- One pole of the charging contact on the back of a cleaning robot. The dock's sprung pad presses on it.
- Datum: the middle of the contact's face; x across.
- The pad lands anywhere within 25 mm of the middle and carries 30 A for hours.
- The part lies in a pocket of an insulating plate, 132 mm wide, with two M4 threads at x = ±46 mm. The pocket is 104.6 × 18.6 mm and 2 mm deep, with 4.3 mm corners.
- A cable's ring lug for M5 is bolted to its back at x = 34 mm, in a slot through the plate.
- The other pole lies 40 mm above, middle to middle. Keep at least 15 mm of insulator between them.
- Damp air, splashes, thousands of dockings.
- 4,000 a year.

A flat strip does the whole job: pad on the front, lug on the back, metal to metal. It is 3 mm copper, laser-cut to 104 × 18 mm with 4 mm corners, and needs no bending. That leaves 0.3 mm all round in the pocket, and the face stands 1 mm proud of the plate.

The narrowest section is at the 5.5 mm hole for the lug's screw: (18 − 5.5) × 3 = 37.5 mm². At 30 A that is 0.8 A/mm², so the strip itself stays cool, and any heat comes from the pad's touch.

Bare copper would tarnish in damp air and raise the resistance there, so the strip is nickel plated, 10 µm thick, which also resists the pad's rubbing.

The 4.5 mm holes at ±46 mm hold the ends down. Between the screw heads, from the left fixing to the lug's screw, the face is free from −42 to +29 mm, which covers the pad's ±25 mm. With the pockets 18.6 mm high, 21.4 mm of insulator stay between the poles.

The part in FreeCAD (millimetres):

```python
"""Dock contact. z = 0 is its back, on the pocket's floor; the face that the pad touches is at z = 3."""

import FreeCAD as App
import Part
from FreeCAD import Vector

CLEARANCE = {3: 3.4, 4: 4.5, 5: 5.5, 6: 6.6, 8: 9}  # screw size: through hole
CONTACT_Z = (560, 600)

CONTACT_SCREWS = [(x, z) for z in CONTACT_Z for x in (-46, 46)]
TERMINAL_X = 34

contact = Part.makeBox(104, 18, 3, Vector(-52, -9, 0))
corners = [e for e in contact.Edges if e.BoundBox.ZLength > 1]
contact = contact.makeFillet(4, corners)

holes = [Part.makeCylinder(CLEARANCE[4] / 2, 3, Vector(x, 0, 0)) for x, _ in CONTACT_SCREWS[:2]]
holes.append(Part.makeCylinder(CLEARANCE[5] / 2, 3, Vector(TERMINAL_X, 0, 0)))
contact = contact.cut(holes)

result = contact
Part.show(result)
```
